Please design the pressure body of a hand-worked gate valve, 20,000 a year, for water, oil and steam to 180 °C. Measure from where the pipe and stem axes cross, stem upward.

- Ends: coaxial female Rc 2 (ISO 7-1), at most 100 mm over the faces. Pipes enter up to 23 mm. Spanners open to 80 mm. Waterway 50 mm.
- Wedge: 24 mm thick on the pipe axis, each face leaning 4° and widening upward. Its disc reaches 31 mm up and 28 mm down, and its 21 mm boss 40.5 mm up. It rises 53 mm, and may sink 3 mm with wear. Its side edges, 29.5 mm out, have 6.5 mm ways with floors 24 mm out. The body must guide it there.
- Bonnet: 80 mm rim seated at 65.5 mm, over a 10 mm long M72 x 1.5 spigot. A 73 x 1.5 O-ring seals under the rim.

Loads: 20 bar, tested at 30, and 10.7 kN on each seat from shutting, which 20 bar across the wedge raises to 13 kN on the downstream one.

Sand-cast gunmetal CC492K suits wet service and a hollow this shape, which a two-piece core forms. The casting parts through the pipe and stem axes.

The ports are 26 mm deep, 3 mm more than the pipe enters, which gives 90 mm over the faces. Octagonal ends, 70 mm across the side flats, suit the spanner.

The seats are cut in the body itself, as 60 mm rings standing 1.5 mm proud, so only the rings need finishing. Both are faced in one clamping to hold the 4° lean.

The chamber is 36 by 66 mm inside, with 4 mm walls at its sides. A solid web, 22 mm wide, backs the middle of each flatter wall and ties the collar to the end.

Two ribs, 6 mm wide with tips 25 mm out, fit the wedge's ways with 0.25 mm of play each side. The chamber is blind, so they are broached in steps.

The O-ring lies in a 76 mm step, 1.15 mm deep, and is squeezed by 23%.

The part in FreeCAD (millimetres):

```python
"""Body."""

import FreeCAD as App
import Part
from FreeCAD import Vector
from math import acos, atan, atan2, ceil, cos, degrees, radians, sin, sqrt, tan

PORT_THREAD, PORT_TAPER, PORT_FLANK = (59.614, 2.309), 1 / 16, 27.5  # Rc 2 to ISO 7-1, gauge plane at the end face
PORT_HEIGHT, PORT_TIP = 0.64 * PORT_THREAD[1], PORT_THREAD[1] / 6
BONNET_THREAD = (72, 1.5)
PLAY = 0.1
SAND_DRAFT = 2
LENGTH, END_FLATS, END_CORNER, END_FACE_R, END_CHAMFER = 90, 70, 3, 36, 30
END_L, END_RAMP, WAIST_R = 15.5, 6, 33
PORT_MOUTH, PORT_FULL = 62, 20.5
PORT_L, PORT_DEPTH, PORT_RECESS, RECESS_R, BORE = 22, 26, 58.5, 2, 50  # round-cornered recess behind the thread, and waterway
BARREL_R, BARREL_BOW = 37, 130
CHAMBER_X, CHAMBER_BOW, CHAMBER_CORNER, BLEND = 23.5, 170, 8, 3
WEB_X, WEB_W, WEB_CORNER, WEB_BLEND = 34, 22, 9, 2
COLLAR_D, COLLAR_UNDER, COLLAR_TOP = 80, 50.5, 65.5
COLLAR_SLOPE, COLLAR_DEPTH, COLLAR_L = 12, 12.5, 10.2
ORING_D, ORING_CORD = 73, 1.5  # face seal
SEAL_D, SEAL_DEPTH = ORING_D + 2 * ORING_CORD, 1.15  # its step in the collar's face: the spigot passes clear through it, and the rim squeezes it 23%
ROOM_X, ROOM_R, ROOM_CORNER = 18, 33, 8  # wedge chamber
SEAT_X, SEAT_ANGLE, SEAT_D, SEAT_H = 12, 4, 60, 1.5  # half the gap on the pipe axis, and the lean of each seat
GUIDE_W, GUIDE_TIP, GUIDE_ROOT, GUIDE_FOOT = 6, 25, 31, -7  # a rib on each side wall, broached from tip to root
GUIDE_STOCK, GUIDE_BLEND, BROACH_W, BROACH_END = 1.5, 1.5, 13, -8

ORIGIN, X_AXIS, Z_AXIS = Vector(0, 0, 0), Vector(1, 0, 0), Vector(0, 0, 1)


def slope(angle):
    return tan(radians(angle))


def minor(thread):
    """Bore under a metric inside thread."""
    return thread[0] - thread[1]


def both_ends(shape):
    return shape.fuse(shape.rotated(ORIGIN, Z_AXIS, 180))


def rounded(points, radius, corners):
    """Closed outline through the points, with the numbered corners rounded."""
    runs = []
    for k, point in enumerate(points):
        if k in corners:
            back = (points[k - 1] - point).normalize()
            ahead = (points[(k + 1) % len(points)] - point).normalize()
            half = back.getAngle(ahead) / 2
            middle = (back + ahead).normalize()
            runs.append([
                point + back * (radius / tan(half)),
                point + middle * (radius / sin(half) - radius),
                point + ahead * (radius / tan(half)),
            ])
        else:
            runs.append([point])
    edges = []
    for run, following in zip(runs, runs[1:] + runs[:1]):
        if len(run) == 3:
            edges.append(Part.Arc(*run).toShape())
        edges.append(Part.LineSegment(run[-1], following[0]).toShape())
    return Part.Wire(edges)


def rectangle(x, y, radius, z=0):
    """Round-cornered rectangle, from half its length and width."""
    points = [Vector(x, y, z), Vector(-x, y, z), Vector(-x, -y, z), Vector(x, -y, z)]
    return rounded(points, radius, range(4))


def joint(shape, *parts, below=COLLAR_TOP):
    """Edges of the shape along which the parts meet, up to a height."""
    own = Part.makeCompound([e for part in parts for e in part.Edges if not e.Degenerated])

    def meets(edge):
        first, last = edge.ParameterRange
        point = Part.Vertex(edge.valueAt(0.6 * first + 0.4 * last))
        return edge.CenterOfMass.z < below and point.distToShape(own)[0] > 1e-3

    return [e for e in shape.Edges if not e.Degenerated and meets(e)]


def domed(outline, top):
    """A plan extruded upwards, and revolved about the pipe axis to a round bottom."""
    plan = Part.Face(outline)
    half = plan.common(Part.makePlane(LENGTH, LENGTH, Vector(-LENGTH / 2, -LENGTH, 0))).Faces[0]
    bottom = half.revolve(ORIGIN, X_AXIS, 180)
    return plan.extrude(Vector(0, 0, top)).fuse(bottom).removeSplitter()


def groove(floor, mouth, tip, flank, lead, taper):
    """One turn of a thread's groove, from z = 0 on the +X side; floor and mouth are radii."""
    wide = tip / 2 + abs(mouth - floor) * slope(flank)
    path = Part.Wire(Part.makeHelix(lead, lead, floor, degrees(atan(taper / 2))))
    sections = []
    for k in 0, 1:
        x, z = k * lead * taper / 2, k * lead
        points = [
            Vector(floor + x, 0, z - tip / 2),
            Vector(mouth + x, 0, z - wide),
            Vector(mouth + x, 0, z + wide),
            Vector(floor + x, 0, z + tip / 2),
        ]
        sections.append(Part.makePolygon(points + points[:1]))
    return path.makePipeShell(sections, True, True)


def chamber_plan():
    """Outline of the wedge chamber, with bowed sides and round corners."""
    # Centres of the two bows that meet in the corner at +X +Y, and of the corner itself
    barrel, chamber = Vector(0, BARREL_R - BARREL_BOW, 0), Vector(CHAMBER_X - CHAMBER_BOW, 0, 0)
    r, s = BARREL_BOW - CHAMBER_CORNER, CHAMBER_BOW - CHAMBER_CORNER
    across = chamber - barrel
    d = across.Length
    angle = atan2(across.y, across.x) - acos((r**2 + d**2 - s**2) / (2 * r * d))
    corner = barrel + Vector(cos(angle), sin(angle), 0) * r

    a = barrel + (corner - barrel) * (BARREL_BOW / r)
    b = chamber + (corner - chamber) * (CHAMBER_BOW / s)
    m = corner + (a + b - corner * 2).normalize() * CHAMBER_CORNER
    points = [
        Vector(-a.x, a.y, 0), Vector(0, BARREL_R, 0), a, m, b,
        Vector(CHAMBER_X, 0, 0), Vector(b.x, -b.y, 0), Vector(m.x, -m.y, 0), Vector(a.x, -a.y, 0),
    ]
    points += [Vector(-p.x, -p.y, 0) for p in points[1:]]
    return Part.Wire([Part.Arc(*points[k:k + 3]).toShape() for k in range(0, 16, 2)])


def body_outside():
    """The skin of the body casting."""
    face, flat = LENGTH / 2, END_FLATS / 2
    side, root, chamfer = flat * slope(22.5), face - END_L, slope(END_CHAMFER)
    half = [(flat, side), (side, flat), (0, flat + side * slope(SAND_DRAFT)), (-side, flat), (-flat, side)]
    octagon = rounded(
        [Vector(-LENGTH, y, z) for y, z in half + [(-y, -z) for y, z in half]],
        END_CORNER,
        [0, 1, 3, 4, 5, 6, 8, 9],
    )
    rim = WAIST_R + END_RAMP
    profile = [(root, 0), (root, WAIST_R), (root + END_RAMP, rim), (face - (rim - END_FACE_R) * chamfer, rim),
               (face, END_FACE_R), (face, 0), (root, 0)]
    blank = Part.Face(Part.makePolygon([Vector(x, -r, 0) for x, r in profile])).revolve(ORIGIN, X_AXIS, 360)
    ends = Part.Face(octagon).extrude(Vector(2 * LENGTH, 0, 0)).common(both_ends(blank))

    # Wedge chamber, blended into the barrel
    body = domed(chamber_plan(), COLLAR_UNDER + BLEND)
    x, r = (LENGTH - END_L) / 2, BARREL_R - PLAY
    end_r = r - BARREL_BOW + sqrt(BARREL_BOW**2 - x**2)
    bow = Part.Arc(Vector(-x, 0, end_r), Vector(0, 0, r), Vector(x, 0, end_r)).toShape()
    rest = Part.makePolygon([Vector(x, 0, end_r), Vector(x, 0, 0), Vector(-x, 0, 0), Vector(-x, 0, end_r)])
    barrel = Part.Face(Part.Wire([bow] + rest.Edges)).revolve(ORIGIN, X_AXIS, 360)
    whole = body.fuse(barrel)
    body = whole.makeFillet(BLEND, joint(whole, body, barrel))
    whole = body.fuse(ends)
    body = whole.makeFillet(BLEND, joint(whole, body, ends))

    # Solid webs that tie the collar to the ends
    web = Part.Face(rectangle(WEB_X, WEB_W / 2, WEB_CORNER, BORE / 2)).extrude(
        Vector(0, 0, COLLAR_UNDER + BLEND - BORE / 2)
    )
    whole = body.fuse(web).removeSplitter()
    body = whole.makeFillet(WEB_BLEND, joint(whole, body, web, below=COLLAR_UNDER))

    # Collar
    r = COLLAR_D / 2
    section = rounded(
        [
            Vector(0, 0, COLLAR_UNDER - r * slope(COLLAR_SLOPE)),
            Vector(r, 0, COLLAR_UNDER),
            Vector(r, 0, COLLAR_TOP),
            Vector(0, 0, COLLAR_TOP),
        ],
        1,
        [1],
    )
    collar = Part.Face(section).revolve(ORIGIN, Z_AXIS, 360)
    whole = body.fuse(collar)
    return whole.makeFillet(WEB_BLEND, joint(whole, body, collar))


def body_room():
    """The cored wedge chamber, with its seat rings, and its guide ribs as cast."""
    top = COLLAR_TOP - COLLAR_DEPTH
    room = domed(rectangle(ROOM_X, ROOM_R, ROOM_CORNER), top)
    w, y = GUIDE_W / 2 + GUIDE_STOCK, GUIDE_STOCK - GUIDE_TIP
    foot = Part.Arc(Vector(-w, y, GUIDE_FOOT + w), Vector(0, y, GUIDE_FOOT), Vector(w, y, GUIDE_FOOT + w)).toShape()
    rest = Part.makePolygon([
        Vector(w, y, GUIDE_FOOT + w),
        Vector(w, y, 2 * top),
        Vector(-w, y, 2 * top),
        Vector(-w, y, GUIDE_FOOT + w),
    ])
    ribs = both_ends(Part.Face(Part.Wire([foot] + rest.Edges)).extrude(Vector(0, -ROOM_R, 0)))
    ribbed = room.cut(ribs)
    room = ribbed.makeFillet(GUIDE_BLEND, joint(ribbed, room, ribs, below=top - 1))

    # The section's heights run along the seat's normal, which points away from the wedge
    seat, normal = Vector(SEAT_X, 0, 0), Vector(1, 0, -slope(SEAT_ANGLE)).normalize()
    section = [(0, 0), (SEAT_D / 2, 0), ((SEAT_D + SEAT_H) / 2, SEAT_H), (ROOM_R + 1, SEAT_H),
               (ROOM_R + SEAT_X, SEAT_X), (0, SEAT_X)]
    outline = rounded([seat + Vector(0, r, 0) + normal * h for r, h in section], BLEND / 2, [2])
    ring = Part.Face(outline).revolve(seat, normal, 360)
    return room.cut(both_ends(ring))


def guide_broach():
    """Outline of the one-edged punch that shaves both ribs."""
    half = [(BROACH_W / 2, GUIDE_ROOT), (GUIDE_W / 2, GUIDE_ROOT), (GUIDE_W / 2, GUIDE_TIP)]
    half += [(-x, y) for x, y in reversed(half)]
    return half + [(-x, -y) for x, y in half]


def port_radius(depth, crest=False):
    """Radius of the port thread's root, or of its crest, so far in from the end face."""
    return (PORT_THREAD[0] - depth * PORT_TAPER) / 2 - crest * PORT_HEIGHT


def port_room():
    """Mouth, coarse taper thread, recess and waterway along Z, with the end face at z = 0."""
    pitch, lead_in = PORT_THREAD[1], PORT_MOUTH / 2 - port_radius(2, crest=True)
    past = LENGTH / 2 - SEAT_X + 5
    profile = [
        (0, 0),
        (PORT_MOUTH / 2, 0),
        (port_radius(lead_in, crest=True), -lead_in),
        (port_radius(PORT_FULL, crest=True), -PORT_FULL),
        (PORT_RECESS / 2, -PORT_L),
        (PORT_RECESS / 2, -PORT_DEPTH),
        (BORE / 2, -PORT_DEPTH),
        (BORE / 2, -past),
        (0, -past),
    ]
    outline = rounded([Vector(r, 0, z) for r, z in profile], RECESS_R, [5])
    port = Part.Face(outline).revolve(ORIGIN, Z_AXIS, 360)
    for depth in [k * pitch for k in range(1, ceil(PORT_L / pitch) + 1)]:
        root = port_radius(depth)
        turn = groove(root, root - PORT_HEIGHT - 0.2, PORT_TIP, PORT_FLANK, pitch, PORT_TAPER)
        port = port.fuse(turn.translated(Vector(0, 0, -depth)))
    return port


def collar_bore(diameter, depth):
    """Round hole down from the collar's face."""
    return Part.makeCylinder(diameter / 2, depth, Vector(0, 0, COLLAR_TOP - depth))


port = port_room()
port.Placement = App.Placement(Vector(LENGTH / 2, 0, 0), App.Rotation(Vector(1, 1, 1), 120))  # Z to X, X to Y
punch = [Vector(x, y, BROACH_END) for x, y in guide_broach()]
broach = Part.Face(Part.makePolygon(punch + punch[:1])).extrude(Vector(0, 0, COLLAR_TOP))

result = (
    body_outside()
    .cut(body_room())
    .cut(both_ends(port))
    .cut(collar_bore(minor(BONNET_THREAD), COLLAR_DEPTH))
    .cut(collar_bore(BONNET_THREAD[0], COLLAR_L))
    .cut(collar_bore(SEAL_D, SEAL_DEPTH))
    .cut(broach)
)
Part.show(result)
```
